A holding brake's friction disc floats on this part, which passes up to 40 N m from the disc to the motor's shaft and also keeps the rear bearing's inner ring in place. From that ring's face (z = 0, 49.2 mm across), the 40 mm shaft has a 5 x 5 x 12 mm key centred at z = 7, standing 2 mm out, and a snap ring at z = 14; the disc, 2.5 mm thick with 28 internal teeth of module 2, runs at about z = 10.8 to 13.3. The flange leaves a 52 mm opening up to z = 3, a fixed plate beyond it has a 64 mm bore, and the disc is fitted blind; 300 a year, in dry air with some brake dust.

The disc's teeth and the key fix most of this hub, so strength at the key decides the material. At 20 mm radius 40 N m is 2,000 N, on about 7 x 2.1 mm of key flank: some 135 MPa. C45 carries that.

The teeth see less. At 28 mm radius the force is 1,430 N; if only seven of the 28 teeth share it, the pressure is about 25 MPa.

The hub is 14 mm long and fills the space between bearing and snap ring. Its first 4 mm are a plain 49 mm boss. This passes the flange's 52 mm opening and bears only on the inner ring. The teeth start beyond the opening, 60 mm across their tips, which clears the plate's 64 mm bore.

A 1 mm chamfer at the outer end helps the disc find the teeth unseen. The hub is turned, hobbed on its finished bore, and its keyway broached.

CAD program (CadQuery, mm):

```python
"""Brake hub. Keyed to the shaft; it also holds the rear bearing's inner ring"""

import math
import cadquery as cq

LEAD_IN = 0.5  # chamfer on bores, spigots and seats
EDGE = 0.3  # chamfer on holes and small edges
BODY_L = 90
BODY_Z = 25
FLANGE_Z = BODY_Z + BODY_L
HUB_KEY = (5, 5, 12, 3, 2.3)
REAR_W = 7
REAR_Z = FLANGE_Z - 1
REAR_TOP = REAR_Z + REAR_W
REAR_ABUTMENT_D = 49
TAIL_D = 40
MODULE = 2
TEETH = 28
PRESSURE_ANGLE = 20
HUB_L, HUB_BOSS_L, HUB_LEAD_IN = 14, 4, 1
HUB_TOP = REAR_TOP + HUB_L


def polar(radius, angle):
    return radius * math.cos(math.radians(angle)), radius * math.sin(math.radians(angle))


def chamfered(corners):
    """A closed half section of (diameter, z) or (diameter, z, chamfer) corners as plain (diameter, z) points."""
    points = []
    for i, (d, z, *size) in enumerate(corners):
        if not size:
            points.append((d, z))
            continue
        for other in (corners[i - 1], corners[(i + 1) % len(corners)]):
            share = size[0] / math.hypot((other[0] - d) / 2, other[1] - z)
            points.append((d + (other[0] - d) * share, z + (other[1] - z) * share))
    return points


def half_section(corners, base=0):
    """The sketch to revolve, lowered by the height at which the piece sits."""
    return cq.Workplane("XZ").polyline([(d / 2, z - base) for d, z in chamfered(corners)]).close()


def spline_outline(tip_d, root_d, thicker=0):
    """Involute teeth, the first on +x: for each the foot, the flank's three points, and the same down the other side."""
    pitch_r = MODULE * TEETH / 2
    base_r = pitch_r * math.cos(math.radians(PRESSURE_ANGLE))

    def involute(radius):
        angle = math.acos(min(base_r / radius, 1))
        return math.tan(angle) - angle

    def half_angle(radius):
        return math.degrees((math.pi * MODULE / 2 + thicker) / (2 * pitch_r) + involute(pitch_r) - involute(radius))

    radii = (root_d / 2, pitch_r - 0.65 * MODULE, pitch_r, tip_d / 2)
    return [[polar(r, 360 * i / TEETH + side * half_angle(r)) for side in (-1, 1) for r in radii[::-side]] for i in range(TEETH)]


def spline_sketch(tip_d, root_d, thicker=0):
    teeth = spline_outline(tip_d, root_d, thicker)
    sketch = cq.Workplane("XY").moveTo(*teeth[0][0])
    for i, (tooth, following) in enumerate(zip(teeth, teeth[1:] + teeth[:1])):
        sketch = (
            sketch.lineTo(*tooth[1])
            .threePointArc(tooth[2], tooth[3])
            .threePointArc(polar(tip_d / 2, 360 * i / TEETH), tooth[4])
            .threePointArc(tooth[5], tooth[6])
            .lineTo(*tooth[7])
            .threePointArc(polar(root_d / 2, 360 * (i + 0.5) / TEETH), following[0])
        )
    return sketch.close()


def keyway_sketch(bore, key):
    depth = bore / 2 + key[4]
    return cq.Workplane("XY").center(depth / 2, 0).rect(depth, key[0])


HUB_TIP_D, HUB_ROOT_D = MODULE * (TEETH + 2), MODULE * (TEETH - 2.5)
HUB_OUTSIDE = [(REAR_ABUTMENT_D, REAR_TOP, EDGE), (REAR_ABUTMENT_D, REAR_TOP + HUB_BOSS_L), (HUB_TIP_D, REAR_TOP + HUB_BOSS_L, EDGE), (HUB_TIP_D, HUB_TOP, HUB_LEAD_IN)]
HUB_INSIDE = [(TAIL_D, REAR_TOP, LEAD_IN), (TAIL_D, HUB_TOP, EDGE)]

hub = (
    half_section(HUB_OUTSIDE + HUB_INSIDE[::-1], REAR_TOP)
    .revolve(360, (0, 0, 0), (0, 1, 0))
    .intersect(spline_sketch(HUB_TIP_D + 0.2, HUB_ROOT_D).extrude(HUB_L))
    .cut(keyway_sketch(TAIL_D, HUB_KEY).extrude(HUB_L))
)

result = hub
```
